The inner half of a toy car's front wheel joins the axle, the tyre and a decorative outer disc. All positions count from the wheel's middle plane, inboard negative. The axle is a 4 mm steel pin with a 7 mm knurl at its tip, which must end at -1.15 mm; the wheel unit's side wall stands at -18.5 mm and must not rub. In use the pin can slide up to 0.65 mm inboard, until its head meets that of the other wheel's pin. The disc rests at -1.5 mm on three 2.6 mm pegs, 3 mm long, on a radius of 11 mm, is held by solvent cement on them, and leaves room for a hub up to +1 mm within an 8 mm circle. A soft tyre, 17 mm wide, has a bore of 23.9 mm radius and a 3 mm wide bead round its middle with three 3 mm gaps. The wheel takes 27 N upward. 200,000 a year, in black.

Pressing the wheel to the right depth without a gauge is the main point, so the bore ends in a shoulder that the pin's tip meets. The bore is 3.95 mm over the knurl's 7 mm and then opens slightly, so the rest only guides. A small vent behind the shoulder lets air out. The hub is 8 mm thick and ends 1 mm short of the side wall, at -17.5 mm. The pin can slide 0.65 mm inboard, which leaves 0.35 mm; a gap of 0.4 mm would be 0.25 mm too little, and the hub would rub on the wall.

The part is moulded in ABS along the axle. Its drum is 24.4 mm in radius, which stretches the tyre by 2 %, and ends 1.5 mm from the middle plane to hold one side of the bead. Three keys in the bead's gaps stop it creeping.

A 2.5 mm web with six windows joins hub and drum. Its peg holes are 2.8 mm, since the pitches of two separate mouldings never agree exactly. The gate is on the hub's cap, out of sight and away from the tyre's seat.

CAD program (CadQuery, mm):

```python
"""Front rim. The black inner half of a front wheel. Its hub reaches in to the frame, and is pressed on until the axle's tip meets the shoulder in its bore."""

from math import radians, tan
import cadquery as cq

DRAFT = 1
TIGHT = 0.05  # on the axle's plain diameter; its rolled knurl stands about 0.2 more and bites in
RIM_R = 24.4
RIM_WALL = 2
LEAD = 0.4
BEAD_W = 3
PEGS, KEY_W = 3, 3  # as many keys as pegs: they stand in gaps of the bead and line the pegs up
SPOKES = 6
PEG_D, PEG_L = 2.6, 3
FRONT_PEG_PLAY = 0.2  # front rim and disc come from two moulds, whose pitches differ by up to 0.15
HEAD_H = 1.2
AXLE_D, AXLE_L, HUB_D = 4, 46, 8
KNURL_L, BREAK = 7, 0.3
FRONT_Y = 48.5
FRONT_W = 17
FRONT_PEG_R = 11
SPOKE_Z = -BEAD_W / 2
FRAME_W = 60
HEAD_Y = HEAD_H + 0.15
HUB_GAP = 1  # to the frame's side wall; the axle can slide 0.65 inboard


def turned(points):
    """A section of (radius, height) points, revolved about z."""
    return cq.Workplane("XZ").polyline(points).close().revolve(360, (0, 0, 0), (0, 1, 0))


def drum(width):
    """The outside of a drum, as (radius, height) from the wheel's flank to the tyre's bead."""
    waist = RIM_R - (width - BEAD_W) / 2 * tan(radians(DRAFT))
    return [(RIM_R, width / 2), (waist, BEAD_W / 2 + 3 * LEAD), (waist - LEAD, BEAD_W / 2)]


def tyre_keys(radius=RIM_R - RIM_WALL + 0.7):
    """Teeth on the end of a drum, which reach to the middle of the wheel."""
    height = BEAD_W / 2 + 3 * LEAD
    return (
        cq.Workplane("XY", origin=(0, 0, -height))
        .polarArray(radius, 0, 360, PEGS)
        .box(1.15, KEY_W, height, centered=(True, True, False))
    )


back, hub, tip = SPOKE_Z - PEG_L + 0.5, FRAME_W / 2 + HUB_GAP - FRONT_Y, HEAD_Y + AXLE_L - FRONT_Y
bore, vent, cap = (AXLE_D - TIGHT) / 2, 1.2, tip + 1.5

rim = turned([(RIM_R - RIM_WALL, -FRONT_W / 2), *((r, -z) for r, z in drum(FRONT_W)), (HUB_D / 2, SPOKE_Z), (HUB_D / 2 - 0.2, cap), (vent, cap), (vent, tip), (bore, tip),
              (bore, tip - KNURL_L), (bore + 0.09, hub + 0.5), (bore + BREAK, hub), (HUB_D / 2, hub), (HUB_D / 2 + 0.2, back), (RIM_R - RIM_WALL - 0.3, back)])
rim = rim.union(tyre_keys())

windows = (
    cq.Sketch()
    .circle(RIM_R - RIM_WALL - 0.5)
    .circle(HUB_D / 2 + 3, mode="s")
    .parray(0, 0, 360, SPOKES // 2)
    .rect(2 * RIM_R, 3, mode="s")
    .reset()
    .parray(FRONT_PEG_R, 0, 360, PEGS)
    .circle(PEG_D, mode="s")
    .reset()
)
rim = rim.cut(cq.Workplane("XY").placeSketch(windows).extrude(back))

result = (
    rim.copyWorkplane(cq.Workplane("XY"))
    .polarArray(FRONT_PEG_R, 0, 360, PEGS)
    .hole(PEG_D + FRONT_PEG_PLAY)
)
```
